- The removable half of a cable clamp on a robot's turret. It comes off whenever one of the seven lines is replaced.
- Datum: centre of the cable bundle; the fixed half ends at y = 0 and this part closes from the +y side.
- Rubber insert round the lines: 42 mm outside, 15 mm long; the closed clamp should squeeze it by 1 mm across.
- Fixed half: 15 mm thick, with two M5 threads, 15 mm deep, at x = ±29 mm, in the middle of its thickness.
- The clamp stands in a window of a cast wall, which is open from x = −80 to +48 mm.
- Load: the grip on the insert and the pull of twisting cables.
- 300 a year, in a dusty hall.

This is a block with half a bore, cut by laser from 15 mm 6061 plate to match the insert and the fixed half. The two screw holes run through it from edge to edge, so they are drilled in a jig; then the cap is tumbled.

The half bore is 41 mm across. The cap closes metal to metal at y = 0, so the 1 mm squeeze on the insert is set by the parts and not by how hard the screws are turned.

It is 72 mm wide, which leaves 7 mm from each screw's centre to the outside and 12 mm to the window's edge in front. At 27 mm high it keeps 6.5 mm of metal over the bore. M5 × 40 screws then reach 13 mm into the 15 mm threads. The outer corners are rounded by 2 mm, because cables pass close by.

The model, in OpenSCAD:

```openscad
// Harness cap.

$fn = 96;

CLEARANCE_5 = 5.5;
HARNESS_CLAMP_T = 15;
HARNESS_CAP = [36, 27];
HARNESS_CAP_CORNER = 2;
HARNESS_CAP_SCREW = 29;
INSERT_D = 42;
INSERT_SQUEEZE = 1;
eps = 0.01;

module cap_holes() {
    for (side = [-1, 1])
        translate([side * HARNESS_CAP_SCREW, -eps, HARNESS_CLAMP_T / 2])
            rotate([-90, 0, 0])
                cylinder(h = HARNESS_CAP[1] + 2 * eps, d = CLEARANCE_5);
}

module harness_cap_blank() {
    half = HARNESS_CAP[0];
    high = HARNESS_CAP[1];
    r = HARNESS_CAP_CORNER;

    difference() {
        hull() {
            translate([-half, 0])
                square([2 * half, high - r]);
            for (side = [-1, 1])
                translate([side * (half - r), high - r])
                    circle(r);
        }
        circle(d = INSERT_D - INSERT_SQUEEZE);
    }
}

difference() {
    linear_extrude(HARNESS_CLAMP_T)
        harness_cap_blank();
    cap_holes();
}
```
